A scale pickup needs a tubular guard above its front bumper. It should look like bent steel tube and protect grille and lamps.

Origin on the floor at mid-wheelbase, x rearward, y across, z up:

- Bumper top: z = 131 at its front edge x = −300, out to y = ±55; it rises to 138 at the wings, y = ±86 to ±121.
- Fixing: 2.2 mm tapping screws from below at x = −281, y = ±50.
- Two 24 mm lamps, centred at y = ±30, z = 158.5, mouths at x = −290.5, must stay visible.
- The grille's face is at x = −276, up to y = ±54. The body lifts off upward past the guard.
- Collision: up to 2.2 J, from a 4.1 kg truck at 3.7 km/h.
- Frost, mud; 2,000 a year.

A guard that is hit weekly should bend and spring back, so I choose unfilled nylon; glass fibre would make it snap. Whether it survives 2.2 J in frost is to be tested.

Two crossbars frame the lamps: a 7 mm one at z = 174 above them and a 6 mm one at z = 144 below. Both sweep back to y = ±112, where a leg rests on the bumper's wing. It takes downward knocks; frontal blows go through the uprights to the screws.

Two flat uprights at y = ±50 stand on the screws and join the bars. They are about 4 mm thick and deep in the direction of travel, where the blows come from.

The moulding tool opens along x. Solid 7 mm bars would sink and cool slowly, so both are cored from behind into channels. From the front they still read as round tube. The foot follows the bumper's surface, so it seats without a gap.

The part in CadQuery (millimetres):

```python
"""Bull bar."""

import math
import cadquery as cq

PILOT_2 = 1.8
SIDES = (-1, 1)
BUMPER_X = -300
BUMPER_BACK_X = -266
BUMPER_ROWS = [(0, BUMPER_X, 131, 113, 104), (55, BUMPER_X, 131, 113, 105), (86, -288, 138, 117, 114), (121, -274, 138, 122, 120.5)]
UPRIGHT_Y, TUBE_D = 50, 7
TOP_TUBE = [(-284, 0, 174), (-284, UPRIGHT_Y, 174), (-274.5, 111, 172), (-273, 112, 138)]
LOW_TUBE = [(-295, 0, 144), (-295, UPRIGHT_Y, 144), (-273.1, 112, 146)]


def tan(degrees):
    return math.tan(math.radians(degrees))


def tube(points, d, r):
    """A round bar through points, with bends of radius r."""
    path = cq.Wire.makePolygon([cq.Vector(p) for p in points]).fillet(r)
    start = cq.Plane(origin=points[0], normal=cq.Vector(points[1]) - cq.Vector(points[0]))
    return cq.Workplane(start).circle(d / 2).sweep(path, transition="transformed")


def bumper_form():
    """The front bumper as a solid."""
    sections = []
    for y, x, top, low, bottom in BUMPER_ROWS[1:]:
        reach = BUMPER_BACK_X - x
        under = min(11, reach / 2)
        corners = [(x, top), (x, low), (x + under, bottom), (BUMPER_BACK_X, bottom - reach * tan(1.5)), (BUMPER_BACK_X, top + reach * tan(1.5))]
        flare_out = (y == BUMPER_ROWS[-1][0])
        sections.append([(u, y + flare_out * (u - x) * tan(1.5), v) for u, v in corners])
    wires = [cq.Wire.makePolygon([cq.Vector(u, s * y, v) for u, y, v in section], close=True) for s in SIDES for section in sections[::s]]
    return cq.Workplane(obj=cq.Solid.makeLoft(wires, True))


DECK_SCREWS = [(-281, s * UPRIGHT_Y) for s in SIDES]


def mirrored(half):
    """The points of a whole tube, from those of one half."""
    return [(x, -y, z) for x, y, z in half[:0:-1]] + half[1:]


bar = (
    tube(mirrored(TOP_TUBE), TUBE_D, 13)
    .union(tube(mirrored(LOW_TUBE), TUBE_D - 1, 8))
    .cut(tube(mirrored(LOW_TUBE), 3.8, 8).translate((2.2, 0, 0)))
    .cut(tube([(x, y, z - 1 * (z < 140)) for x, y, z in mirrored(TOP_TUBE)], 4.4, 13).translate((2.7, 0, 0)))  # cored from behind
)

cheek = (
    cq.Workplane("XZ", origin=(0, 5, 0))
    .polyline([(BUMPER_X, 128), (BUMPER_X, 146), (-287, 181.5), (-279, 181), (-277, 128)])
    .close()
    .extrude(10)
    .edges("|Y").edges(">>Z[-3]").fillet(8)
    .edges("|Y").edges(">>Z[-1] or >>Z[-2]").fillet(4)
)
tilt = cq.Plane(origin=LOW_TUBE[0], xDir=(0, 1, 0), normal=cq.Vector(TOP_TUBE[0]) - cq.Vector(LOW_TUBE[0]))
taper = (
    cq.Workplane(tilt)
    .workplane(offset=-60)
    .polyline([(-2.05, 0), (-1.7, -30), (1.7, -30), (2.05, 0), (1.9, 12), (-1.9, 12)])
    .close()
    .extrude(120)
)
foot = (
    cq.Workplane("XY", origin=(0, 0, 128))
    .polyline([(BUMPER_X, -2.45), (-277, -2.25), (-277, 2.25), (BUMPER_X, 2.45)])
    .close()
    .extrude(10.4)
)
upright = cheek.intersect(taper).union(foot)
for s in SIDES:
    bar = bar.union(upright.translate((0, s * UPRIGHT_Y, 0)))

bar = bar.cut(bumper_form())
bar = bar.cut(cq.Workplane("XY", origin=(0, 0, 125)).pushPoints(DECK_SCREWS).circle(PILOT_2 / 2).extrude(14))

result = bar
```
